A bracket holding a small hydraulic ram swivels by a few degrees on the base of a toy digger, and this fixed pad is what it turns on. The ram's axis must lie 15 mm above the base, and the bracket's sole is 12.5 mm below that axis. The datum is the upright M3 pivot screw, with x straight back from the controls, close to the ram's line. The sole is 19 mm long and 19.5 mm wide. Two cable ties, one on each side, pass 1 mm below it from 9.3 mm off the ram's line outwards, and move with the bracket. At x 5.5 a syringe flange, 1.5 mm thick and under 5 mm wide, sticks out 0.75 mm below the sole and moves with the bracket, up to 4° one way and 2° the other. The ram pushes with 15 N. 20,000 a year.

The height asked for, 15 − 12.5 = 2.5 mm, is one thickness of plywood, so the pad is a flat laser-cut piece of that sheet.

It also keeps the cable ties and the projecting flange off the base: without a pad the bracket would stand on the ties, which reach 1 mm down to the flange's 0.75 mm, and rock. The flange needs its own gap in the pad, so a notch 9 mm wide and 5.6 mm deep opens from the plunger end. It begins at x 3.9, and the flange's near face is at 4.75. Four degrees of swivel moves the flange sideways by 0.4 mm, well inside the notch.

The pad is 19 mm long, like the sole, so it supports the bracket along the line of the ram's push, where it tends to tip. It is 16 mm wide with 1.5 mm corners: its edges, 8 mm out, stay more than 1 mm clear of the cable ties through the whole swivel, where a pad as wide as the sole would foul them. The pivot hole is 3.2 mm.

CAD program (CadQuery, mm):

```python
"""Swivel pad."""

import cadquery as cq

PLY = 2.5  # basswood model plywood, within 0.2
CORNER = 1.5
PIN_HOLE = 3.2  # an M3 screw runs in it
BRACKET_L = 19
PAD_W, PAD_NOTCH_W, PAD_NOTCH_D = 16, 9, 5.6  # the bracket swivels on this pad

result = (
    cq.Workplane("XY")
    .box(BRACKET_L, PAD_W, PLY, centered=(True, True, False))
    .edges("|Z")
    .fillet(CORNER)
    .cut(
        cq.Workplane("XY", origin=(BRACKET_L / 2 - PAD_NOTCH_D, 0, 0))
        .box(PAD_NOTCH_D, PAD_NOTCH_W, PLY, centered=(False, True, False))  # for the flange's lower wing
    )
    .cut(cq.Workplane("XY").circle(PIN_HOLE / 2).extrude(PLY))
)
```
